Close the underside of a wafer grinder's welded steel base, so that nobody can reach belts, screws or wiring from the floor, and so that leaking water shows which bay it comes from; 60 are needed a year. Measured from the machine's centre line and front face, the base has two 100 mm tubes running front to back at 530 mm to each side, and four cross tubes of 100 mm at 130, 1180, 2345 and 2600 mm, all with their undersides 70 mm above the floor. Foot plates 70 mm square hang under the long tubes at 130, 1180 and 2345 mm and must stay clear; the guard carries only its own weight and some water.

With no load but its own, this can be one flat sheet: 2 mm DC01, laser cut, stitch-welded to the tubes and painted with the base. It measures 1020 × 2470 mm, so it comes out of a stock sheet of 1250 × 2500.

The long edges lie 30 mm under the side tubes, and the ends reach the middle of the first and last cross tubes, which leaves room for the welds all round. At the six foot plates the edge is cut back by 80 mm squares, 5 mm clear of each plate.

The four cross tubes make three bays. Each has two 8 mm weep holes, 390 mm to either side of the centre line and midway between the tubes. Drips under a hole therefore point to the bay that leaks, and the holes are too small for a finger.

The front and middle bays each have a third 8 mm hole, on the centre line and midway between the cross tubes. Between the tubes the sheet spans 960 mm by 950 and 1065 mm there, and under its own weight it sags by 1 mm if the welds hold its edges stiffly, and by up to 4 mm if they let them tilt. The outer holes lie only 90 mm from the side tubes, so the water first gathers in the middle, and with those holes alone a small leak wouldn't show.

CAD program (FreeCAD, mm):

```python
"""Bottom guard. It shuts belts, screws and electrics off from the floor; a leak shows under the weep holes of its bay."""

import FreeCAD as App
import Part
from FreeCAD import Vector


def span(size, middle=0):
    return middle - size / 2, middle + size / 2


def grid(xs, ys, zs):
    """Every combination of the coordinates; each is a number or several."""
    xs, ys, zs = (v if isinstance(v, (tuple, list)) else [v] for v in (xs, ys, zs))
    return [(x, y, z) for x in xs for y in ys for z in zs]


PLINTH_Z = (70, 170)
PLINTH_X = 530
BED_TIE_Y = (1180, 2345)
TIE_Y = (130, *BED_TIE_Y, 2600)
FOOT_Y = TIE_Y[:3]
FEET = grid(span(2 * PLINTH_X), FOOT_Y, 0)
FOOT_PLATE = 70
BED_PAD_X = 390
BOTTOM_GUARD_W, BOTTOM_GUARD_T, WEEP_HOLE = 1020, 2, 8


def block(xs, ys, zs, r):
    """A box between coordinates; r rounds the edges that run along z."""
    box = Part.makeBox(xs[1] - xs[0], ys[1] - ys[0], zs[1] - zs[0], Vector(xs[0], ys[0], zs[0]))
    upright = [e for e in box.Edges if abs(e.Vertexes[0].Z - e.Vertexes[1].Z) > 0.001]
    return box.makeFillet(r, upright)


zs = (PLINTH_Z[0] - BOTTOM_GUARD_T, PLINTH_Z[0])
guard = block(span(BOTTOM_GUARD_W), (TIE_Y[0], TIE_Y[-1]), zs, 5)
cuts = [block(span(FOOT_PLATE + 10, x), span(FOOT_PLATE + 10, y), zs, 5) for x, y, _ in FEET]
middles = [(a + b) / 2 for a, b in zip(TIE_Y, TIE_Y[1:])]
for p in grid(span(2 * BED_PAD_X), middles, zs[0]) + grid(0, middles[:2], zs[0]):  # the two long bays sag, and gather their water in the middle
    cuts.append(Part.makeCylinder(WEEP_HOLE / 2, BOTTOM_GUARD_T, Vector(*p)))

result = guard.cut(cuts)
Part.show(result)
```
